- Upper cover of the electronics in a spraying drone's nose. It keeps spray and rain off the boards and lets satellite signals through. 1,000 a year.
- Datum: the ground below the drone's middle; x across, y rearward (the nose points to -y), z up.
- Lower cover: meets this one in the plane z 378. Its outline there is about 310 wide and reaches y -402. Two 3.5 x 38 tapping screws come up at x ±118, y -343, their heads 3 below the joint.
- Front cross beam: top face centred at y -216, z 401, 30 deep, falling 6.5 degrees rearward, its long edges rounded by 5. M4 threads at x ±43.
- A load sensor stands on the middle of the beam's top, 44 wide and forward to y -226. Its 2 mm lead crosses the beam's top at x 0.
- Frame corners: keep clear beyond x ±101 and behind y -287, up to z 411.
- Two antennas, 13 across and 30 long, stand at x ±114, y -256, tops at z 461.5, fixed to this cover.
- Liquid tank: its front is at y -228, and it covers the beam's top from z 427 up. It lifts out upwards.
- It comes off for service, once the tank is out.

The antennas must see the sky through this cover, so it is plastic: ASA, for the sun, moulded with a 2.5 mm wall. Its flat facets slope inwards from the joint, so the shell draws straight off its core. Two pods rise over the antennas, whose tops are glued under their roofs. A shallow channel runs along the top.

At the back the wall stops level with the beam's top. Two tabs follow the beam's 6.5 degree slope and take M4 screws. Their holes are slanted to the mould's pull, so they are drilled in a jig afterwards. A notch 8 mm wide passes the sensor lead, and two larger ones reach z 415, about 4 mm above the corners.

The wall stands 0.5 mm ahead of the beam, whose edge is rounded, so on its own it would leave a slit of 2.4 mm for spray. A lip 2.5 mm thick therefore runs from the wall onto the beam's flat, back to y -223. Within x ±23 it ends at y -227, clear of the sensor, and leaves a gap of under 0.1 mm over the rounded edge. Spray can still get in at the lead's notch and at those round the corners, which stay open. So the boards' designer is asked to coat them with polyurethane lacquer, 0.03 to 0.13 mm thick, all but their contacts.

The long screws from below run in two slim bosses. Each is bored 4.8 mm for its first 22 mm, which clears the screw and leaves a wall of 1.4 mm at the joint; the thread bites above that, in a 2.9 mm bore. That bore ends 3 mm below the roof's inside. There the boss is solid, 8 mm across, and the plastic up to the outside is nearly 6 mm thick against the shell's 2.5 mm, so a sink mark will show outside over each. It costs looks, not strength. Inside corners are rounded by 1.25 mm.

The model, in FreeCAD:

```python
"""Nose top."""

import FreeCAD as App
import Part
from FreeCAD import Vector
from math import radians, tan

UP = Vector(0, 0, 1)
PLUS_X = Vector(1, 0, 0)
PLUS_Y = Vector(0, 1, 0)
BOTH = (1, -1)


def four(x, y):
    return [(x, y), (-x, y), (-x, -y), (x, -y)]


PIVOT_Y = 247
FRONT_Z = 379
FRONT_TILT = 6.5  # degrees: the lean of the front cross beam
# midway between the frame's two front corners, +y away from the drone's middle
END = App.Placement(Vector(0, -PIVOT_Y, FRONT_Z), App.Rotation(PLUS_X, -FRONT_TILT) * App.Rotation(UP, 180))
CLEAR = {2.9: 3.2, 3: 3.4, 3.5: 3.9, 4: 4.5, 5: 5.5}
PILOT = {2.9: 2.3, 3.5: 2.8}
BLEND = 1.25
BEAM_H = 50
CROSS_Y = -28
SEAM, SHELL_WALL, SHELL_R = 378, 2.5, 4.5
NOSE_SIDE = [(131, -240), (155, -345), (66, -378)]
NOSE_BACK = [(-231, SEAM), (-234, 474)]
NOSE_WING = dict(inside=(90, -300, 400), front=[(42, 470), (42, 340), (90, 340)], rear=NOSE_BACK, mirrored=False,
                 skew=[[(*NOSE_SIDE[0], SEAM), (*NOSE_SIDE[1], SEAM), (128, -240, 461)], [(*NOSE_SIDE[1], SEAM), (*NOSE_SIDE[2], SEAM), (66, -377, 396)],
                       [(154, -344, 396), (66, -377, 396), (70, -362, 422)], [(146, -335, 419), (70, -362, 422), (120, -262, 452)], [(135, -240, 456), (60, -240, 465), (60, -300, 464)],
                       [(60, -362, 424), (60, -290, 460), (42, -362, 408)]])
NOSE_SPINE = dict(inside=(0, -320, 400), front=[(0, 340), (90, 340)], rear=NOSE_BACK, side=[(-402, SEAM), (-401.6, 395), (-352, 435), (-262, 474), (-230, 474)],
                  skew=[[(52, -402, SEAM), (69, -372, SEAM), (51, -401.6, 396)], [(69, -372, SEAM), (72, -240, SEAM), (58, -240, 474)], [(62, -262, 466), (48, -262, 475), (53, -352, 436)]])
NOSE_CHANNEL = dict(inside=(0, -290, 490), side=[(-352, 434), (-232, 468)], rear=[(-200, 400), (-200, 520)], front=[(0, 520), (52, 520), (52, 490), (28, 440)], plan=[(0, -380), (10, -380)])
NOSE_POD = dict(inside=(115, -265, 430), front=[(96, 400), (104, 464), (124, 464), (127, 400), (96, 400)], side=[(-318, 430), (-276, 464)], rear=NOSE_BACK, mirrored=False)
NOSE_NOTCH = (98, -288, 343, 415)
NOSE_BOSS = (118, -343)
NOSE_TABS = 43


def outline(points, z=0):
    """A closed wire through (x, y) points at height z."""
    corners = [Vector(x, y, z) for x, y in points]
    return Part.makePolygon(corners + corners[:1])


def oblong(length, width, x=0, y=0, z=0):
    return outline([(x + a, y + b) for a, b in four(length / 2, width / 2)], z)


def prism(length, width, start, end, draft, x=0, y=0):
    """An oblong drawn from start to end; it narrows by draft on the way."""
    inset = (end - start) * tan(radians(draft))
    return Part.makeLoft([oblong(length, width, x, y, start), oblong(length - 2 * inset, width - 2 * inset, x, y, end)], True, True)


def post(d, start, end, at, draft):
    """Round holes; d holds at start."""
    far = d / 2 - (end - start) * tan(radians(draft))
    return [Part.makeCone(d / 2, far, end - start, Vector(x, y, start)) for x, y in at]


def faceted(inside, radius, wall=0, front=(), side=(), rear=(), plan=(), skew=(), mirrored=True):
    """A convex body with rounded edges, bounded by lines seen from the front (x, z), the side (y, z) and above (x, y), and by skew facets; with wall, the room in it."""
    inside = Vector(*inside)
    facets = list(skew)
    for line, lift, sight in ((front, lambda a, b: Vector(a, 0, b), PLUS_Y), (side, lambda a, b: Vector(0, a, b), PLUS_X),
                              (rear, lambda a, b: Vector(0, a, b), PLUS_X), (plan, lambda a, b: Vector(a, b, 0), UP)):
        facets += [(lift(*p), lift(*q), lift(*p) + sight) for p, q in zip(line, line[1:])]
    core, seen = Part.makeBox(900, 900, 900, inside - Vector(450, 450, 450)), []
    for facet in facets:
        for hand in BOTH if mirrored else (1,):
            a, b, c = (Vector(hand * x, y, z) for x, y, z in facet)
            out = (b - a).cross(c - a)
            out.normalize()
            if out.dot(inside - a) > 0:
                out = out * -1
            if all((out - other).Length > 1e-6 for other in seen):
                seen.append(out)
                beyond = Part.makeBox(3000, 3000, 3000, Vector(-1500, -1500, 0))
                place = App.Placement(a - out * radius, App.Rotation(UP, out))
                core = core.cut(beyond.transformed(place.toMatrix())).Solids[0]
    return Part.makeSolid(core.makeOffsetShape(radius - wall, 1e-4, inter=True, join=0))


def inner_corners(solid):
    """The edges where two faces meet in a hollow."""
    corners = []
    for edge in solid.Edges:
        if edge.Degenerated:
            continue
        middle = edge.valueAt(edge.getParameterByLength(edge.Length / 2))
        normals = [face.normalAt(*face.Surface.parameter(middle)) for face in solid.ancestorsOfType(edge, Part.Face)]
        across = normals[0] - normals[-1]
        if across.Length > 0.05:
            across.normalize()
            if solid.isInside(middle + across * 0.2, 1e-6, True):
                corners.append(edge)
    return corners


def nose_top_body(wall=0):
    nose = faceted(radius=SHELL_R, wall=wall, **NOSE_SPINE)
    for shape in (NOSE_WING, NOSE_POD):
        half = faceted(radius=SHELL_R, wall=wall, **shape)
        nose = nose.multiFuse([half, half.mirror(Vector(0, 0, 0), PLUS_X)]).removeSplitter()
    return nose.cut(faceted(radius=SHELL_R, wall=-wall, **NOSE_CHANNEL))


def corner_notches(z):
    """Room for the two front corners, from the seam to z."""
    x, y = NOSE_NOTCH[:2]
    return [prism(100, 80, SEAM - 1, z, 3, x=s * (x + 50), y=y + 40) for s in BOTH]


NOSE_BOSSES = [NOSE_BOSS, (-NOSE_BOSS[0], NOSE_BOSS[1])]
BEAM_TOP = END * App.Placement(Vector(0, CROSS_Y, BEAM_H / 2), App.Rotation())  # of the front beam


def on_beam(shape):
    return shape.transformed(BEAM_TOP.toMatrix())


def beam_notch():
    return on_beam(Part.makeBox(300, 44, 40, Vector(-150, -22, -40)))


def beam_tab(s):
    tab = Part.makeBox(18, 27, SHELL_WALL, Vector(s * NOSE_TABS - 9, 5 - 13.5, 0))
    return on_beam(tab.makeFillet(4, [e for e in tab.Edges if abs(e.Length - SHELL_WALL) < 1e-6]))


def beam_lip():
    """Lies on the beam's flat and shuts the slit ahead of it. Its middle keeps clear of the sensor; the corners' notches trim its ends."""
    half = [(23, 10.7), (23, 6.7), (102, 6.7), (102, 17)]
    lip = Part.Face(outline(half + [(-x, y) for x, y in reversed(half)]))
    return on_beam(lip.extrude(Vector(0, 0, SHELL_WALL)))


def lead_notch():
    """For the sensor lead that crosses the beam."""
    return on_beam(prism(8, 30, 0, 9, 9, y=8))


def nose_top_moulding():
    shell = nose_top_body()
    for piece in [beam_tab(s) for s in BOTH] + [beam_lip()]:
        shell = shell.fuse(piece).removeSplitter()
    shell = shell.cut(nose_top_body(SHELL_WALL))
    room = nose_top_body(SHELL_WALL / 2)
    for x, y in NOSE_BOSSES:
        boss = Part.makeCone(3.8, 4.4, 440 - SEAM, Vector(x, y, SEAM))
        shell = shell.fuse(boss.common(room)).removeSplitter()
    shell = shell.cut(Part.makeBox(400, 300, 100, Vector(-200, -450, SEAM - 100))).removeSplitter()
    shell = shell.makeFillet(BLEND, inner_corners(shell))
    for pin in post(4.8, SEAM, SEAM + 22, NOSE_BOSSES, 0.5) + post(PILOT[3.5] + 0.1, SEAM + 22, SEAM + 37, NOSE_BOSSES, 0.5):
        shell = shell.cut(pin)
    for notch in [beam_notch(), lead_notch(), *corner_notches(NOSE_NOTCH[3])]:
        shell = shell.cut(notch)
    return shell.removeSplitter()


def nose_top_holes():
    return [on_beam(Part.makeCylinder(CLEAR[4] / 2, SHELL_WALL + 2, Vector(s * NOSE_TABS, 0, -1))) for s in BOTH]


def make_nose_top():
    nose = nose_top_moulding()
    for hole in nose_top_holes():
        nose = nose.cut(hole)
    return nose


result = make_nose_top()
Part.show(result)
```
